Each steering vane of an underwater vehicle turns on a short pivot that also takes the tiller. The pivot is the part wanted; 48 are needed a year.

Depths run inward from the tiller's axis.

1. Tiller: a knurled shank of 5 mm, pressed in crosswise at depth 0.
2. Bush: 6.15 mm bore, from 4.2 to 19.2 mm. It sits in nylon, and the pivot must not slip inward through it.
3. Vane: nylon, with a 6.15 mm socket from 19.6 to 43.6 mm. A 2.5 mm spring pin crosses it at 28.5 mm, turned 20° from the tiller's line, anticlockwise seen from the outer end.
4. Loads: 22 N sideways on the vane, 25 mm inboard of the bush; 4.6 N m of twist if the vane jams and the servo stalls.
5. Room for the outer end: 12 mm across, and 4.5 mm outward of the tiller's axis.
6. Seawater, no lubricant; it goes in from outside.

The tiller needs a thick cross hole and the bush a thin journal, so the part is a headed pin, turned in one piece from 316 bar.

The head is 11 mm across and 8 mm high, which leaves 3 mm of steel on each side of the reamed 5 mm hole, and 1.5 mm above and below it. Its underside stops on the bush and keeps the pivot from slipping inward.

The journal is 5.96 mm across, with about 0.2 mm of play in the bush. Below it the shank drops to 5.9 mm, so it enters the vane's socket easily, and it ends 1.1 mm short of the socket's floor. Sideways load bends it with 22 × 25 = 550 N mm, or 27 MPa.

The 2.5 mm pin hole is the weak section. A jammed vane gives about 4,600/26 mm³ = 177 MPa in shear there. Annealed 316 would yield near 120, so the bar must be cold-drawn. Both cross holes are made in one jig, which fixes the 20° between them.

CAD program (CadQuery, mm):

```python
"""Vane stock: the pivot. Its origin is on the tiller's axis and z runs outward, so the brief's depths are negative here."""

import cadquery as cq

STEER_R = 76
VANE_PIN_R = 58
VANE_PIN, VANE_PIN_WAY = (2.5, 16), 20  # nearly along the chord, where it has most nylon to bear on
FORK_ARM = 10.5
TILLER_D = 5
STOCK_HEAD_R = 5.5
TILLER_R = STEER_R + FORK_ARM
STOCK_OUTSIDE = [(-42.5, 2.55), (-42.1, 2.95), (-19.4, 2.95), (-19.4, 2.98), (-4, 2.98),
                 (-4, STOCK_HEAD_R), (3.5, STOCK_HEAD_R), (4, STOCK_HEAD_R - 0.5)]  # from the tiller's axis

tiller_hole = cq.Workplane("YZ").circle(TILLER_D / 2).extrude(2 * STOCK_HEAD_R, both=True)
vane_pin_hole = (
    cq.Workplane("YZ", origin=(0, 0, VANE_PIN_R - TILLER_R))
    .circle(VANE_PIN[0] / 2)
    .extrude(STOCK_HEAD_R, both=True)
    .rotate((0, 0, 0), (0, 0, 1), VANE_PIN_WAY)
)

stock = (
    cq.Workplane("ZX")
    .polyline([(STOCK_OUTSIDE[0][0], 0), *STOCK_OUTSIDE, (STOCK_OUTSIDE[-1][0], 0)])
    .close()
    .revolve(360, (0, 0, 0), (1, 0, 0))
    .cut(tiller_hole)
    .cut(vane_pin_hole)
)

result = stock
```
